This frame joins a spraying drone's two body beams to its front arms and legs. Datum: centre of its rear face; x across, y up, z forward.

- Beams, 24 × 70 mm: M6 screws at x ±168, y ±29, running 7.5° downward toward the front. Cables pass at each beam's centre.
- Arm forks: seats centred at x ±195, z 40, facing 7° back and 8.6° down. M6 at ±23 fore-and-aft by ±26; 6 mm dowels at ±25 fore-and-aft; 32 mm cable hole. The fore-and-aft line rises 13° forward.
- Top and bottom faces: y ±50 at the datum, opening 2° forward. Leg sockets below: M5 at x ±170, z 16 and 73. Covers: M4 at z 20 and 65, x ±120 above, ±105 below.
- Circuit tray: M4 at x ±128, y ±33, seat at z 7.5. Rear bracket: M4 at x ±20, y 28.

Each arm lifts 400 N, 688 mm outboard and 412 mm forward of its seat. Outdoors, with pesticides. 20,000 a year.

The arms' lift acts 452 mm ahead of the rear face. That is 181 N m at each beam, or about 3.1 kN in a screw of a pair 58 mm apart. The frame must carry this and hold many small fixings, so I make it a die-cast tray in A380, open toward the front and drafted 2°.

It is 80 mm deep, which takes in the forward leg screws. Walls are 3 mm, and the canted ends 7 mm under the forks. The web thickens to 5 mm in the corners, where the beam screws pull. Their heads sit on pads cast square to the sloping screws.

Ribs and bosses thicken the wall to 6 mm at the M4 holes for covers and bracket, one and a half diameters of thread. All holes are drilled in a jig after casting, since they point in many directions; only the cable windows are cast. A380 holds 3 to 4% copper and corrodes outdoors, so the drilled frame is painted, with its threads and dowel holes masked.

The corners reach an estimated 155 MPa against a yield of about 160, so this casting needs a load and fatigue test.

The model, in build123d:

```python
"""Front frame."""

import functools
import math
from collections import namedtuple
from build123d import *

SIDES = (-1, 1)
CAST_DRAFT, MOULD_DRAFT, BOSS_DRAFT = 2, 1, 3
CLEAR = {3: 3.4, 4: 4.5, 5: 5.5, 6: 6.6, 8: 9}  # ISO 273 medium
WEB_Y, FRONT_Z, REAR_Z = 265, 490, 560
FRAME_HALF, FRAME_WALL, END_WALL, FRAME_R, TAPPED_WALL = 195, 3, 7, 6, 6
End = namedtuple("End", "way z half_h depth splay roll pitch leg_x leg_depth arm fold rake")
FRONT = End(way=-1, z=FRONT_Z, half_h=50, depth=80, splay=7, roll=8.6, pitch=14, leg_x=170, leg_depth=41, arm=785, fold=116, rake=4.5)
REAR = End(way=1, z=REAR_Z, half_h=48, depth=112, splay=2, roll=-10, pitch=-12, leg_x=164, leg_depth=40, arm=685, fold=122, rake=3)
FORK_DEPTH = 40  # from the web to the middle of the fork's seat
BEAM_X = 168
PORT_Z = 29
BEAM_SLOPE = math.degrees(math.atan2(REAR_Z - FRONT_Z, 2 * WEB_Y))
BEAM_PAD = 6.5
BEAM_WINDOW = (18.4, 38.4, 6.2)
CORNER_WEB, CORNER_RAMP = 5, (136, 144)  # the web thickens toward its corners, where the beams' screws pull on it
SOCKET_SCREWS = [(0, -25), (0, 32)]
FORK_SCREW = (23, 26)
CABLE_HOLE = 32
DOWEL_D = 6
DOWEL_AT = 25
HOSE_PORT_D = 16
NOSE_TOWERS, CHIN_TOWERS, TAIL_TOWERS = [(s * 120, y) for s in SIDES for y in (-285, -330)], [(s * 105, y) for s in SIDES for y in (-285, -330)], [(s * 103, 284) for s in SIDES]
RADAR_EAR = 48
SIGNAL_LUG = (128, 33)
SIGNAL_SEAT = 7.5
DAMPER_D = 11
POWER_Y = 275
POWER_LUGS = [(72, 14), (166, 92)]
AERIAL_AT = (146, 292)
TAIL_NOTCH = (147, 58)
X, Y, Z, ORIGIN = Vector(1, 0, 0), Vector(0, 1, 0), Vector(0, 0, 1), Vector(0, 0, 0)
CUT = Mode.SUBTRACT
Bore = namedtuple("Bore", "at along d depth kind", defaults=("plain",))  # kind: plain, ream or tap


def tan(angle):
    return math.tan(math.radians(angle))


def point(place, *at):
    return (place * Pos(*at)).position


def way(place, along):
    return point(place, along) - place.position


def facing(at, along):
    return Plane(Vector(at), z_dir=Vector(along)).location


def oblong(width, height, radius=0, at=(0, 0)):
    return [(at[0] + i * width / 2, at[1] + j * height / 2, radius) for i, j in ((-1, -1), (1, -1), (1, 1), (-1, 1))]


def both_halves(half):
    """An outline from its half at +x."""
    return half + [(-p[0], *p[1:]) for p in reversed(half)]


def anticlockwise(corners):
    area = sum(a[0] * b[1] - b[0] * a[1] for a, b in zip(corners, corners[1:] + corners[:1]))
    return corners if area > 0 else corners[::-1]


def outline(corners, plane=Plane.XY):
    """A sketch through corners (x, y) or (x, y, radius)."""
    with BuildSketch() as sketch:
        Polygon(*[p[:2] for p in anticlockwise(corners)], align=None)
        for x, y, radius in (p for p in corners if len(p) > 2 and p[2]):
            fillet(sketch.vertices().sort_by_distance((x, y, 0))[0], radius)
    return plane * sketch.face()


def drafted(corners, start, *ends, draft=MOULD_DRAFT, plane=Plane.XY, radius=0, mode=Mode.ADD):
    """An extrusion that narrows by its draft from the level start to each end; radius rounds the edge there."""
    base = outline(corners, plane.offset(start))
    with BuildPart() as prism:
        for end in ends:
            pull = plane.z_dir * (end - start)
            straight = Solid.extrude(base, pull)
            walls = [f for f in straight.faces() if abs(f.normal_at().dot(plane.z_dir)) < 0.5]
            add(straight.draft(walls, Plane(plane.offset(start).origin, z_dir=pull), draft))
            if radius:
                fillet(prism.faces().sort_by(Axis(ORIGIN, pull))[-1].edges(), radius)
    if mode != Mode.PRIVATE:
        add(prism.part, mode=mode)
    return prism.solid()


def pin(at, along, d, length, draft=0):
    """A round boss or core pin, d across at its start."""
    plane = Plane(Vector(at), z_dir=Vector(along))
    return Solid.make_cone(d / 2, d / 2 - length * tan(draft), length, plane) if draft else Solid.make_cylinder(d / 2, length, plane)


def block(x, y, z, radius=0, mode=Mode.ADD):
    """A block between pairs of limits, its upright edges rounded."""
    return extrude(outline(oblong(abs(x[1] - x[0]), abs(y[1] - y[0]), radius, (sum(x) / 2, sum(y) / 2)), Plane.XY.offset(z[0])), z[1] - z[0], dir=Z, mode=mode)


def drill(bores):
    add([pin(Vector(b.at) - Vector(b.along), b.along, b.d, b.depth + 1) for b in bores], mode=CUT)


def frame_place(end):
    """An end frame: Z out of its web toward nose or tail, Y up."""
    return Plane((0, end.way * WEB_Y, end.z), x_dir=X * -end.way, z_dir=Y * end.way).location


def flange_z(end, y, side):
    """The height of an end frame's upper (1) or lower (-1) face."""
    return end.z + side * (end.half_h + (abs(y) - WEB_Y) * tan(CAST_DRAFT))


def flange_place(end, x, y, side):
    return Plane((x, y, flange_z(end, y, side)), x_dir=X, z_dir=(0, -end.way * tan(CAST_DRAFT), side)).location


def beam_place(side, y=0):
    return Pos(side * BEAM_X, y, (FRONT_Z + REAR_Z) / 2 + y * tan(BEAM_SLOPE)) * Rot(BEAM_SLOPE, 0, 0)


def fork_place(end, side):
    """The arms' hinge bolts are canted, so that the front arms fold back and down, and the rear ones forward and up."""
    out = Vector(side, -end.way * tan(end.splay), -tan(end.roll)).normalized()
    bolt = out.cross(Vector(0, end.way, tan(end.pitch)))
    return Plane((side * FRAME_HALF, end.way * (WEB_Y + FORK_DEPTH), end.z), x_dir=out, z_dir=bolt).location


def socket_place(end, side):
    """A leg socket on the end frame's underside: Z down, Y away from the beams."""
    return flange_place(end, side * end.leg_x, end.way * (WEB_Y + end.leg_depth), -1) * Rot(0, 0, 90 + 90 * end.way)


BRACKET_SCREWS = [(s * 20, FRONT_Z + 28) for s in SIDES]
REAR_RADAR = flange_place(REAR, 0, WEB_Y + 62, -1)
HOSE_PORTS = {s: flange_place(REAR, s * 85, WEB_Y + 45, -1) for s in SIDES}


def bores_at(place, spots, d, depth, kind="plain", into=Location()):
    """Holes down the Z of a place, in the coordinates of the piece that stands at into."""
    local = into.inverse() * place
    return [Bore(point(local, *spot), way(local, -Z), d, depth, kind) for spot in spots]


def pair(x=0, y=0):
    return [(-x, -y), (x, y)]


FORK_SCREWS = [p[:2] for p in oblong(*(2 * v for v in FORK_SCREW))]


def frame_body(end, wall=0, end_wall=0, web=0):
    """A tray that widens toward its rim, with canted ends for the forks; with walls, the room inside it."""
    with BuildPart() as body:
        block((-300, 300), (-100, 100), (web or wall, end.depth + wall))
        for side in SIDES:
            split(bisect_by=Plane((0, side * end.half_h, 0), z_dir=(0, -side, tan(CAST_DRAFT))).offset(wall))
            split(bisect_by=Plane((side * FRAME_HALF, 0, FORK_DEPTH), z_dir=(-side, tan(end.roll), tan(end.splay))).offset(end_wall))
        fillet([e for e in body.edges() if abs((e % 0).Z) > 0.9], FRAME_R - wall)
        if wall:
            fillet(body.edges().group_by(Axis.Z)[0], 1.5)
    return body.part


def frame_room(end):
    """The room in an end frame, whose web is thicker in the corners."""
    foot, head = CORNER_RAMP
    with BuildPart() as room:
        add(frame_body(end, FRAME_WALL, END_WALL))
        for side in SIDES:
            split(bisect_by=Plane((side * foot, 0, FRAME_WALL), z_dir=(side * (FRAME_WALL - CORNER_WEB), 0, head - foot)))
        add(frame_body(end, FRAME_WALL, END_WALL, CORNER_WEB))
    return room.part


def beam_seats(end):
    """Where the heads of the beam screws bear."""
    along = way(beam_place(1), Y) * end.way
    rise = PORT_Z / math.cos(math.radians(BEAM_SLOPE))
    return [facing(Vector(s * BEAM_X, end.way * WEB_Y, end.z + k * rise) + along * BEAM_PAD, along) for s in SIDES for k in SIDES]


def tail_notch():
    """A notch in the rear frame's upper rim; the front frame has none."""
    half, start = TAIL_NOTCH
    corners = both_halves([(half - 2, start, 6), (half, REAR.depth + 1)])
    return extrude(outline(corners, Plane.XZ.offset(-REAR.half_h + 6)), 16, dir=Y, mode=Mode.PRIVATE)


def flange_screws(end):
    """The tapped holes in the upper (1) and lower (-1) flange: x, y and side."""
    if end is FRONT:
        return [(*at, 1) for at in NOSE_TOWERS] + [(*at, -1) for at in CHIN_TOWERS]
    return [(*at, 1) for at in TAIL_TOWERS] + [(s * x, POWER_Y + y, 1) for s in SIDES for x, y in POWER_LUGS]


def thread_ribs(end):
    """Ribs inside the flanges give each tapped hole one and a half diameters of thread."""
    radar = [(x, REAR_RADAR.position.Y, -1) for x, _ in pair(x=RADAR_EAR)] if end is REAR else []
    for (x, side), y in {(x, side): abs(y) - WEB_Y for x, y, side in flange_screws(end) + radar}.items():
        level = lambda depth, wall: (side * (end.half_h + depth * tan(CAST_DRAFT) - wall), depth)
        section = outline([level(1, 1), level(y + 6, 1), level(y + 6, TAPPED_WALL), level(1, TAPPED_WALL)], Plane.YZ.offset(x))
        plan = outline([(x - 4 - y * tan(1.2), 0), (x - 4, y + 7), (x + 4, y + 7), (x + 4 + y * tan(1.2), 0)], Plane.XZ)
        add(extrude(section, 10, both=True, mode=Mode.PRIVATE) & extrude(plan, 70, both=True, mode=Mode.PRIVATE))


@functools.cache
def frame_casting(end):
    local = frame_place(end).inverse()
    with BuildPart() as frame:
        add(frame_body(end))
        add(frame_room(end), mode=CUT)
        for seat in (local * s for s in beam_seats(end)):
            pad = pin((seat.position.X, seat.position.Y, 1), Z, 15, 8, BOSS_DRAFT + 2)
            add(pad.split(Plane(seat), Keep.BOTTOM))
        for side in SIDES:
            drafted(oblong(*BEAM_WINDOW, (side * BEAM_X, 0)), CORNER_WEB + 1, -1, draft=6, mode=CUT)
        thread_ribs(end)
        if end is FRONT:
            add([pin((x, z - FRONT_Z, 1), Z, 9, TAPPED_WALL - 1, BOSS_DRAFT + 2) for x, z in BRACKET_SCREWS])
            add([pin((x, y, 1), Z, DAMPER_D, SIGNAL_SEAT - 1, BOSS_DRAFT + 1) for x, y, _ in oblong(*(2 * v for v in SIGNAL_LUG))])
        else:
            add(tail_notch(), mode=CUT)
    return frame.part


def frame_bores(end):
    here, through, bores = frame_place(end), FRAME_WALL + 2, []
    upright = lambda x, y, side: facing((x, y, flange_z(end, y, side)), Z * side)
    for side in SIDES:
        seat = fork_place(end, side) * Plane.YZ.location
        bores += bores_at(seat, FORK_SCREWS, CLEAR[6], END_WALL + 1, into=here) + bores_at(seat, pair(x=DOWEL_AT), DOWEL_D, END_WALL + 1, "ream", here)
        bores += bores_at(seat, [(0, 0)], CABLE_HOLE, END_WALL + 1, into=here)
        bores += bores_at(socket_place(end, side), SOCKET_SCREWS, CLEAR[5], through, into=here)
    for seat in beam_seats(end):
        bores += bores_at(seat, [(0, 0)], CLEAR[6], BEAM_PAD + 1, into=here)
    if end is FRONT:
        bores += [Bore((x, y, SIGNAL_SEAT), -Z, 4, SIGNAL_SEAT + 2, "tap") for x, y, _ in oblong(*(2 * v for v in SIGNAL_LUG))]
        bores += [Bore((x, z - FRONT_Z, 0), Z, 4, TAPPED_WALL + 2, "tap") for x, z in BRACKET_SCREWS]
    else:
        bores += bores_at(REAR_RADAR, pair(x=RADAR_EAR), 4, TAPPED_WALL + 2, "tap", here)
        for side in SIDES:
            bores += bores_at(flange_place(REAR, side * AERIAL_AT[0], AERIAL_AT[1], 1), [(0, 0)], 12.5, through, into=here)
            bores += bores_at(HOSE_PORTS[side], [(0, 0)], HOSE_PORT_D, through, into=here)
    return bores + [b for at in flange_screws(end) for b in bores_at(upright(*at), [(0, 0)], 4, TAPPED_WALL + 2, "tap", here)]


end = FRONT

with BuildPart() as frame:
    add(frame_casting(end))
    drill(frame_bores(end))

result = frame.part
```
